- Lower centre plate of a six-rotor model aircraft. It ties the arms together and feeds 11.1 V to six 12 A controllers.
- Datum: centre of the plate, x along one arm.
- Six arms, every 60°, lie on top. Each has M2.5 screws at 72 mm on its axis, and at 90.5 mm, 15 mm to either side.
- Four M3 studs come up from below at (±22.5, ±22.5).
- Four leg tongues, 8 x 1.6 mm with the 8 mm along y, enter from below at (±24, ±52.5). Each pushes up to 48 N along x.
- Leg screws with 5.7 mm heads pass down through the plate at (±24, ±39.5).
- Battery leads need tying down.
- Arm play at the motors, 210 mm out, should stay under 1 mm.
- 3,000 a year.

The plate must carry both load and current, so it is a 1.6 mm FR4 circuit board, routed to shape by the board shop. The copper belongs to the artwork; this is the outline it needs.

Six lobes reach 97 mm, which leaves about 3 mm of laminate outside the outer screw holes. Those holes are 2.6 mm, close on M2.5, because they locate the arms.

Between the lobes the edge comes in to 60 mm. Eight windows, from 30 to 50 mm radius, leave spokes 15 mm wide. The leg screws' heads pass through them with 0.6 mm to spare beside the spoke. Inside the windows, an 11 mm wide ring round the 38 mm bore gives room for solder pads.

Each spoke has a 3 mm slot for a tie. The tongue slots are 1.9 mm wide, 0.15 mm clear on each side.

CAD program (FreeCAD, mm):

```python
"""Power hub. The bare power distribution board, with a slot for each tongue of the legs."""

import math
import FreeCAD as App
import Part
from FreeCAD import Vector

PLATE = 1.6
PLAY = 0.15  # on each side of a plate on edge, which may be 10% over, in a slot that is routed 0.1 under
SLOT = PLATE + 2 * PLAY
M25_HOLE = 2.6  # drilled close: its three root screws locate an arm within 0.8 at the motor
M3_HOLE = 3.2
ARMS = 6
ARM_ANGLES = [360 / ARMS * k for k in range(ARMS)]
LOBE_R, LOBE_CORNER, LOBE_CORNER_R = 97, (93.5, 19.3), 2
NOTCH_APEX, NOTCH_R = 51, 14
HUB_BORE = 38
SPOKES, SPOKE_WIDTH = 8, 15
WINDOW_INNER_R, WINDOW_OUTER_R, WINDOW_CORNER_R = 30, 50, 1.5
BOARD_SQUARE = 45  # standard flight board pattern: M3 on a 45 mm square
BOARD_R = BOARD_SQUARE / math.sqrt(2)
SPOKE_SLOT_WIDTH, SPOKE_SLOT_PLAY = 3, 1.1
ROOT_SCREWS = [(72, 0), (90.5, 15), (90.5, -15)]
HOOP_OUTER_R, HOOP_INNER_R = 47, 39.5
HOOP_MID_R = (HOOP_OUTER_R + HOOP_INNER_R) / 2
LEG_X = 24
TONGUE_Y, TONGUE_WIDTH = 52.5, 8  # through this plate, which helps to hold the leg upright

Z = Vector(0, 0, 1)


def turned(angle, x, y=0):
    """The point (x, y) turned about the frame's centre."""
    a = math.radians(angle)
    return Vector(x * math.cos(a) - y * math.sin(a), x * math.sin(a) + y * math.cos(a), 0)


def upright_edges(shape):
    """The edges through the plate's thickness."""
    return [e for e in shape.Edges if abs(e.CenterOfMass.z - PLATE / 2) < 1e-4]


def corners_at(shape, *points):
    """The shape's upright edge nearest each point."""
    edges = upright_edges(shape)
    return [min(edges, key=lambda e: e.CenterOfMass.distanceToPoint(p)) for p in points]


def polar(shape, radius, count):
    """Copies of the shape, spaced evenly round the frame's centre."""
    moved = shape.translated(Vector(radius, 0, 0))
    return [moved.rotated(Vector(0, 0, 0), Z, 360 / count * k) for k in range(count)]


def slot(centres, width):
    """A slot along x, with its end arcs' centres this far apart."""
    x, r = centres / 2, width / 2
    wire = Part.Wire([
        Part.LineSegment(Vector(-x, -r, 0), Vector(x, -r, 0)).toShape(),
        Part.Arc(Vector(x, -r, 0), Vector(x + r, 0, 0), Vector(x, r, 0)).toShape(),
        Part.LineSegment(Vector(x, r, 0), Vector(-x, r, 0)).toShape(),
        Part.Arc(Vector(-x, r, 0), Vector(-x - r, 0, 0), Vector(-x, -r, 0)).toShape(),
    ])
    return Part.Face(wire).extrude(Vector(0, 0, PLATE))


def hub_outline(slotted_spokes):
    """Six lobes round a spoked centre."""
    x, y = LOBE_CORNER
    edges = []
    for a in ARM_ANGLES:
        low, high = turned(a, x, -y), turned(a, x, y)
        edges += [
            Part.LineSegment(turned(a - 180 / ARMS, NOTCH_APEX), low).toShape(),
            Part.Arc(low, turned(a, LOBE_R), high).toShape(),
            Part.LineSegment(high, turned(a + 180 / ARMS, NOTCH_APEX)).toShape(),
        ]
    hub = Part.Face(Part.Wire(edges)).extrude(Vector(0, 0, PLATE))
    hub = hub.makeFillet(NOTCH_R, corners_at(hub, *[turned(a + 180 / ARMS, NOTCH_APEX) for a in ARM_ANGLES]))
    hub = hub.makeFillet(
        LOBE_CORNER_R, corners_at(hub, *[turned(a, x, side * y) for a in ARM_ANGLES for side in (1, -1)])
    )

    ring = Part.makeCylinder(WINDOW_OUTER_R, PLATE).cut(Part.makeCylinder(WINDOW_INNER_R, PLATE))
    spoke = Part.makeBox(WINDOW_OUTER_R, SPOKE_WIDTH, PLATE, Vector(-WINDOW_OUTER_R / 2, -SPOKE_WIDTH / 2, 0))
    windows = ring.cut(polar(spoke, WINDOW_OUTER_R, SPOKES))

    cuts = [Part.makeCylinder(HUB_BORE / 2, PLATE)]
    cuts += [w.makeFillet(WINDOW_CORNER_R, upright_edges(w)) for w in windows.Solids]
    spoke_slot = slot(HOOP_OUTER_R - HOOP_INNER_R + SPOKE_SLOT_PLAY - SPOKE_SLOT_WIDTH, SPOKE_SLOT_WIDTH)
    cuts += polar(spoke_slot, HOOP_MID_R, slotted_spokes)
    cuts += polar(Part.makeCylinder(M3_HOLE / 2, PLATE), BOARD_R, SPOKES)
    cuts += [Part.makeCylinder(M25_HOLE / 2, PLATE, turned(a, *p)) for a in ARM_ANGLES for p in ROOT_SCREWS]
    return hub.cut(cuts)


outline = hub_outline(SPOKES)
tongue_slot = slot(TONGUE_WIDTH, SLOT).rotated(Vector(0, 0, 0), Z, 90)
hub = outline.cut([
    tongue_slot.translated(Vector(x, y, 0)) for x in (-LEG_X, LEG_X) for y in (-TONGUE_Y, TONGUE_Y)
])

result = hub
Part.show(result)
```
